Swimmers' fingers must stay out of a water-jet pump on a rescue boat, and so must pebbles. This guard covers the intake on the underside of a round plastic housing: two windows, each from 6 to 36 mm off the middle line and 134 mm long. With lengths measured forward from the windows' aft edge, the housing's radius is 47.8 mm at zero and grows by 1.35° to a collar that begins at 154 mm. Two M4 screws come up on the middle line at 28 and 47 mm, and two M5 screws at 145.5 mm, 36° to either side of it. About 22 litres of water a second pass through. A 12 mm test finger must not. The guard meets sand and stones in salt water and comes off for cleaning. There are two on each boat, 600 a year.

Stones and salt call for 316 stainless. The blank is laser cut flat, slots and all, then rolled and powder coated.

Rolling gives a cylinder, while the housing is a slight cone. I roll to 51.5 mm inside, just over the housing's largest radius under the guard. It then seats along the middle and at the front, and stands off by under 2 mm at its aft corners, far less than a finger.

The slots are 7.5 mm wide and 31 mm long, in eight columns and four rows. About 6,500 mm² of them lies over the windows, so 22 litres a second pass at some 3.4 m/s. The cross bars, 3 mm wide, tie the thin bars between columns together. The middle land is left 14 mm wide for the two M4 screws, and the front end runs on past the windows to take the M5 ones. The wall is 1.9 mm thick, the arc 112° and the length 159 mm.

The model, in CadQuery:

```python
"""Intake grille. Z runs forward along the rolled cylinder's axis from the grille's aft end, 6 mm aft of the windows' aft edge; -Y is down.

GRILLE_Z, FIN_SCREW_Z and COLLAR_Z are measured along the housing's axis, the pump's, from a zero 94 mm aft of the windows' aft edge.
The round housing is the belly of a duct: a wider tube runs 80 mm above it, and flat flanks join the two.
"""

import math
import cadquery as cq

SIDES = (1, -1)  # port, starboard
CLEAR = {3: 3.4, 4: 4.5, 5: 5.5, 16: 16.5}  # clearance holes
BELLY_LESS = 17
DUCT_R = 62.6
DUCT_TAPER = 1.35
FIN_SCREW_Z = (122, 141)
COLLAR_Z = 239.5
BELLY_ANGLES = (234, 306)  # the collar's lower screws, round the belly
GRILLE_Z, GRILLE_L, GRILLE_R, GRILLE_T, GRILLE_ARC = 88, 159, 51.5, 1.9, 112
SLOT_ANGLES, SLOT_ARC, SLOT_ROWS = [j * (12 + 10.8 * k) for j in SIDES for k in range(4)], 8.2, [(7 + 34 * k, 38 + 34 * k) for k in range(4)]  # gaps of 7.5
FIN_ANGLES = (30, 150, 270)


def radial(angle, z, radius, lean=0.0):
    """A place on a round wall, looking outward; lean: the wall's taper."""
    return (
        cq.Location((0, 0, 0), (0, 0, 1), angle)
        * cq.Location((radius, 0, z))
        * cq.Location((0, 0, 0), (0, 1, 0), 90 + lean)
    )


def duct_r(z):
    return DUCT_R + z * math.tan(math.radians(DUCT_TAPER))


def on_belly(angle, z):
    return radial(angle, z, duct_r(z) - BELLY_LESS, DUCT_TAPER)


def rolled(middle, arc, low, high, past=0):
    """A piece of the rolled wall, middle degrees round from the bottom; past: how far it runs beyond both faces."""
    return (
        cq.Workplane("XZ")
        .moveTo(GRILLE_R - past, low)
        .rect(GRILLE_T + 2 * past, high - low, centered=False)
        .revolve(arc, (0, 0, 0), (0, 1, 0))
        .rotate((0, 0, 0), (0, 0, 1), 270 + middle - arc / 2)
    )


FIN_SCREWS = [on_belly(FIN_ANGLES[-1], z) for z in FIN_SCREW_Z]  # they hold the grille too
COLLAR_SCREWS = [on_belly(a, COLLAR_Z) for a in BELLY_ANGLES]  # and so do these
GRILLE_SEAT = (
    cq.Location((0, BELLY_LESS - duct_r(GRILLE_Z), GRILLE_Z))
    * cq.Location((0, 0, 0), (1, 0, 0), DUCT_TAPER)
    * cq.Location((0, GRILLE_R, 0))
)
GRILLE_HOLES = [(GRILLE_SEAT.inverse * place, CLEAR[d]) for screws, d in ((FIN_SCREWS, 4), (COLLAR_SCREWS, 5)) for place in screws]

grille = rolled(0, GRILLE_ARC, 0, GRILLE_L)
for angle in SLOT_ANGLES:
    for low, high in SLOT_ROWS:
        grille = grille.cut(rolled(angle, SLOT_ARC, low, high, past=1))
for place, d in GRILLE_HOLES:
    grille = grille.cut(cq.Workplane(cq.Plane(place)).circle(d / 2).extrude(3, both=True))

result = grille
```
